Under the thin aluminium floor of a hospital cart, two axle blocks carry the overhung wheels of one axle line, and their leverage tries to bend the floor. This part lies on top of the floor and ties the pair together. M6 screws pass down through it and the floor into threads in the blocks, at 147.5 and 179 mm from the middle on each side, 16 mm ahead of and behind the axle line. Each end sees a bending moment of up to 80 N m when the loaded cart turns on the spot. There is room for 404 mm of length, 64 mm of width and 25 mm of height. The inside of the base is closed but may be damp. 24 are needed a year.

With 80 N m at each end, a flat 62 x 3 mm strip would see about 1,100 MPa through its screw holes, so the part needs height. I fold 3 mm mild steel into a channel 62 mm wide and 22 mm high, open at the top. Through the screw holes its section modulus is about 720 mm³, which gives 110 MPa against a yield of 235 MPa.

The web lies flat on the floor and spreads the screws' clamping, and the open side lets a key reach the heads. The width leaves both rows of screws, 32 mm apart, clear of the bends. Eight 6.6 mm holes are cut in the flat with the outline.

At 402 mm, the channel ends 1 mm short of its neighbours on each side. Two folds and a zinc coat finish it.

The model, in FreeCAD:

```python
"""Cross member."""

import FreeCAD as App
import Part
from FreeCAD import Vector

BASE_W = 450
RAIL_T = 20
INNER_W = BASE_W - 2 * RAIL_T
PLATE = 3
CLEAR = {3: 3.4, 4: 4.5, 5: 5.5, 6: 6.6, 8: 9}
MOUNT_X = INNER_W / 2 - PLATE - 0.5  # the outer end of the axle blocks
BLOCK_SCREWS = [(x, y) for x in (22.5, 54) for y in (-16, 16)]
MEMBER_L, MEMBER_W, MEMBER_H = 2 * MOUNT_X - 1, 62, 22


def long_edges(shape, z):
    """The edges along the whole member at height z."""
    return [e for e in shape.Edges
            if abs(e.Length - MEMBER_L) < 1e-4 and abs(e.CenterOfMass.z - z) < 1e-4]


MEMBER_HOLES = [(y, s * (MOUNT_X - x)) for s in (-1, 1) for x, y in BLOCK_SCREWS]

outer = MEMBER_W / 2
inner = outer - PLATE
section = [
    (-outer, MEMBER_H), (-outer, 0), (outer, 0), (outer, MEMBER_H),
    (inner, MEMBER_H), (inner, PLATE), (-inner, PLATE), (-inner, MEMBER_H),
]
points = [Vector(x, -MEMBER_L / 2, z) for x, z in section]
member = Part.Face(Part.makePolygon(points + points[:1])).extrude(Vector(0, MEMBER_L, 0))

# bends with an inside radius of PLATE
member = member.makeFillet(PLATE, long_edges(member, PLATE))
member = member.makeFillet(2 * PLATE, long_edges(member, 0))

holes = [Part.makeCylinder(CLEAR[6] / 2, PLATE + 2, Vector(x, y, -1)) for x, y in MEMBER_HOLES]
member = member.cut(holes)

result = member
Part.show(result)
```
